- Closes the back of a robot's elbow, where a loop of cables bulges out of the housing.
- Datum: the elbow axis at mid-width. The housing's rear face is flat, 62 mm behind the axis; it reaches about 58 mm to each side, and from 57 mm below the axis to 83 mm above.
- Four M4 threads in that face: 46 mm to each side, 32 mm below and 52 mm above the axis.
- The cable loop stands up to 39 mm out from the face, about 12 mm above the axis.
- The elbow swings through 263°, and the arm behind it leaves a clear radius of only 111 mm about the axis.
- It comes off for cable repairs; indoor use, some dust.
- 600 a year.

Two demands pull against each other: the loop needs depth in the middle, and the swing allows little at the corners. A plain box 43 mm deep would have its top corner at √(105² + 81²) = 133 mm from the axis and would strike the arm.

So the cover is a dome. It starts at the rim as a rounded rectangle, 114 mm wide and 136 mm high, and shrinks in steps to 68 × 36 mm at its full depth of 43 mm. Its outside stays within about 108 mm of the axis, 3 mm clear. Inside, the roof lies 40.5 mm from the face, just over the loop.

That shape suits injection moulding: it narrows all the way, so it leaves the mould freely. The material is ABS with 2.5 mm walls. Four bosses carry M4 × 10 screws, with the heads seated 4 mm above the rim in open wells, where a key reaches them straight from behind.

The part in CadQuery (millimetres):

```python
"""Rear cover. Its rim lies on z = 0, 62 mm behind the elbow axis; x runs across from mid-width, y up from the axis, and z out to the rear."""

import cadquery as cq

CLEARANCE = {3: 3.4, 4: 4.5, 5: 5.5, 6: 6.6, 8: 9, 12: 13.5}
COUNTERBORE = {3: 6.5, 4: 8, 5: 10, 6: 11}
REAR_COVER = [(0, -55, 81, 57, 30), (12, -54, 76, 56, 30), (26, -47, 62, 53, 28), (37, -33, 41, 46, 25), (43, -16, 20, 34, 15)]  # depth, low, high, half width, corner
REAR_COVER_SCREWS = [(y, z) for y in (-46, 46) for z in (-32, 52)]

size, seat, wall = 4, 4, 2.5
well, hole = COUNTERBORE[size] / 2 + 0.2, CLEARANCE[size] / 2


def patch(a0, a1, b0, b1, r, height):
    """A rectangle's outline at a height, its corners rounded."""
    points = [(a0, b0, height), (a1, b0, height), (a1, b1, height), (a0, b1, height)]
    face = cq.Face.makeFromWires(cq.Wire.makePolygon([cq.Vector(*p) for p in points], close=True))
    return face.fillet2D(r, face.Vertices()).outerWire()


def turned(points):
    """A half section (radius, height), revolved about z at each screw."""
    round_part = cq.Workplane("XZ").polyline(points).close().revolve(360, (0, 0), (0, 1)).val()
    return cq.Workplane("XY").pushPoints(REAR_COVER_SCREWS).eachpoint(lambda at: round_part.moved(at))


def dome(w):
    sections = [
        patch(w - half, half - w, low + w, high - w, r - w, deep - w * (deep / REAR_COVER[-1][0]) ** 1.5)
        for deep, low, high, half, r in REAR_COVER
    ]
    return cq.Workplane(obj=cq.Solid.makeLoft(sections))


skin, room = dome(0), dome(wall)

# What stands inside a cover round its screws.
bosses = turned([(0, 0), (well + 0.2, 0), (well + 0.5, seat - 2), (well + 1.6, seat - 1.8), (well + 2.6, 60), (0, 60)])

# The screws' holes, and the wells in which their heads sink.
wells = turned([(0, 0), (hole, 0), (hole + seat / 100, seat), (well, seat), (well + 1, 60), (0, 60)])

result = skin.cut(room.cut(bosses)).cut(wells)
```
